A barber chair's backrest is a 12 mm plywood shell, carried by a steel arm that runs up inside the padding. The space between them has to be filled by something that takes the clamping of the screws.

- Datum: the shell's lower edge, on the centre line.
- The shell's front face is flat for 40 mm to either side, then curves forward.
- The arm's rear face is 18 mm in front of the shell. The arm is 100 mm wide and ends at 222 mm.
- Four M8 screws come from behind, through 9 mm holes in the shell, into threads in the arm: at 42 and 197 mm up, 22 mm to either side.
- A heavy sitter leaning back puts up to 260 N m on the joint.
- Hidden under foam, dry. One per chair, 400 a year.

Between the two rows of screws, 155 mm apart, 260 N m becomes 1.7 kN, or about 840 N a screw. The filler must not crush as those screws are tightened, nor settle later, so I use solid beech with its grain running up the back.

It is 18 mm thick, to fill the gap, and 80 mm wide, which is all of the shell's flat; any wider and its edges would ride up on the curve. That leaves 18 mm of wood from each screw's centre to the edge.

The length is 232 mm, from the shell's foot to 10 mm past the arm's top, with 35 mm of wood above the upper screws. It is glued to the shell over its whole face, and so stiffens the plywood where the arm holds it.

The four holes are 9 mm, for free passage. It is sawn from planed stock and drilled.

CAD program (CadQuery, mm):

```python
"""Back batten.

Measured from the backrest's hinge: x toward the sitter, z up the back.
The shell's lower edge is at z = 28, its flat front face at x = -159.
"""

import cadquery as cq

VINYL = 1
BOARD_T = 18
BACK_FOOT = 27
BACK_REAR = -172
BACK_FLAT = 40
BACK_BOARD_T = 12
BATTEN_W = 2 * BACK_FLAT
BATTEN_TOP = 260
SPINE_X = BACK_REAR + VINYL + BACK_BOARD_T + BOARD_T
SPINE_SCREWS = [(s * 22, z) for z in (70, 225) for s in (-1, 1)]

batten = (
    cq.Workplane("XY", origin=(SPINE_X - BOARD_T, 0, BACK_FOOT + VINYL))
    .box(BOARD_T, BATTEN_W, BATTEN_TOP - BACK_FOOT - VINYL, centered=(False, True, False))
    .copyWorkplane(cq.Workplane("YZ", origin=(SPINE_X, 0, 0)))
    .pushPoints(SPINE_SCREWS)
    .hole(9)
)

result = batten
```
